A drone's rotor motor needs a seat on the end of its round arm. Take the arm's axis as datum, with x outward from the motor's axis and z toward the motor.

The arm tube is 40 mm outside and ends at x = 50. It has 5.5 mm cross holes along y at x = -32, 0 and 32, and a 16 mm hole underneath at x = -7 for a cable, which must pass on downward. The motor's flat base sits at z = 50 and has four M6 threads on a 36 mm radius, at x = ±18, y = ±31.2; their screws come from below. Its two 5 mm drain holes, at x = 0, y = ±37.5, must not be shut. A spray stalk or antenna hangs from a flat seat at z = -28 by two M5 screws at x = ±28. An end cap takes four M3 screws at y = ±15, z = ±20.5 in the outer end face.

The rotor lifts with 500 N and twists with 25 N m. Spray and wash water reach everything. 20,000 are needed each year.

Tube bore, motor seat and lower seat all run parallel to the arm, so one section can form them all. I extrude it in 6061-T6 and saw slices 96 mm long at the axis.

The section is 47 mm wide with a 76 mm top flange. The lower chamber is the tube's bore, 40.3 mm, which leaves a thin gap for adhesive. An extruded bore of this size can stray by half a millimetre, more than the gap allows, so it is pressed at 39.3 mm and each slice is bored out to 40.3 mm. The upper chamber takes out weight between tube and motor and leaves 2.5 mm side walls.

The flange overhangs so that a driver reaches the M6 screws from below. Each screw carries 500/4 = 125 N, 7.7 mm outside the wall. That is about 1 N m; spread over 20 mm of the 4 mm flange it gives 18 MPa. The flange ends at y = ±38, which leaves the outer 2 mm of each motor drain open; it must not grow wider.

Under the tube the metal is 7.8 mm thick, enough to tap M5 for the stalk. Thick corners beside the bore take the cap's M3 threads. All holes are drilled in a jig. The inner end is sawn at a 10° bevel.

CAD program (CadQuery, mm):

```python
"""Motor mount."""

import math
import cadquery as cq

PITCH = {3: 0.5, 4: 0.7, 5: 0.8, 6: 1.0, 8: 1.25}
CLEAR = {3: 3.4, 4: 4.5, 5: 5.5, 6: 6.6, 8: 8.4}
CORNERS = [(1, 1), (-1, 1), (-1, -1), (1, -1)]
OUTER_D = 40
MOUNT_HALF, MOUNT_TOP, MOUNT_BOTTOM, MOUNT_FLANGE, MOUNT_X, MOUNT_BEVEL = 23.5, 50, -28, (38, 4), (-46, 50), 10
MOUNT_BOLT_X, MOUNT_LEAD_X, MOUNT_LEAD_D, STALK_SCREW_X, CAP_SCREW = (-32, 0, 32), -7, 16, 28, (15, 20.5)
BASE_SCREW_R = 36


def tan(degrees):
    return math.tan(math.radians(degrees))


def polar(r, degrees):
    return r * math.cos(math.radians(degrees)), r * math.sin(math.radians(degrees))


def four(x, y):
    return [(i * x, j * y) for i, j in CORNERS]


def both_sides(half):
    """A whole outline from its right half, listed from the bottom up."""
    return [*half, *((-c[0], *c[1:]) for c in reversed(half))]


def prism(corners, x0, x1):
    """Extrudes an outline of (y, z, radius) from x0 to x1."""
    body = cq.Workplane("YZ", origin=(x0, 0, 0)).polyline([c[:2] for c in corners]).close().extrude(x1 - x0)
    for y, z, radius in corners:
        body = body.edges(cq.selectors.NearestToPointSelector(((x0 + x1) / 2, y, z))).fillet(radius)
    return body


MOUNT_SECTION = both_sides([(17, MOUNT_BOTTOM, 3), (MOUNT_HALF, -19, 6), (MOUNT_HALF, MOUNT_TOP - MOUNT_FLANGE[1], 2),
                            (MOUNT_FLANGE[0], MOUNT_TOP - MOUNT_FLANGE[1], 1), (MOUNT_FLANGE[0], MOUNT_TOP, 1)])
MOUNT_VOID = both_sides([(8, 23, 6), (13, 25.5, 6), (21, 25.5, 2), (21, MOUNT_TOP - 3, 3)])
MOUNT_BORE = OUTER_D + 0.3
BASE_SCREWS = four(*polar(BASE_SCREW_R, 60))

part = prism(MOUNT_SECTION, MOUNT_X[0] - 10, MOUNT_X[1])
part = part.cut(prism(MOUNT_VOID, -60, 60))
part = part.cut(cq.Workplane("YZ").circle(MOUNT_BORE / 2).extrude(60, both=True))

# bevelled end
bevel = (
    cq.Workplane("XZ")
    .polyline([(-70, -40), (MOUNT_X[0] - 40 * tan(MOUNT_BEVEL), -40), (MOUNT_X[0] + 60 * tan(MOUNT_BEVEL), 60), (-70, 60)])
    .close()
    .extrude(50, both=True)
)
part = part.cut(bevel)

# base screws, through the flange
part = part.cut(
    cq.Workplane("XY", origin=(0, 0, MOUNT_TOP)).pushPoints(BASE_SCREWS).circle(CLEAR[6] / 2).extrude(-MOUNT_FLANGE[1])
)

# cross bolts
part = part.cut(
    cq.Workplane("XZ").pushPoints([(x, 0) for x in MOUNT_BOLT_X]).circle(CLEAR[5] / 2).extrude(MOUNT_HALF, both=True)
)

# stalk screws and lead hole, up into the bore
bottom = cq.Workplane("XY", origin=(0, 0, MOUNT_BOTTOM))
part = part.cut(bottom.pushPoints([(STALK_SCREW_X, 0), (-STALK_SCREW_X, 0)]).circle(5 / 2).extrude(9))
part = part.cut(bottom.center(MOUNT_LEAD_X, 0).circle(MOUNT_LEAD_D / 2).extrude(10))

# blind cap screw holes; threads stand at their major diameter
core, deep = (3 - PITCH[3]) / 2, 9 + 3 * PITCH[3]
cap_hole = (
    cq.Workplane("XY")
    .polyline([(0, 0), (0, 3 / 2), (-9, 3 / 2), (-9, core), (-deep, core), (-deep - core * tan(31), 0)])
    .close()
    .revolve(360, (0, 0), (1, 0))
)
for y, z in four(*CAP_SCREW):
    part = part.cut(cap_hole.translate((MOUNT_X[1], y, z)))

result = part
```
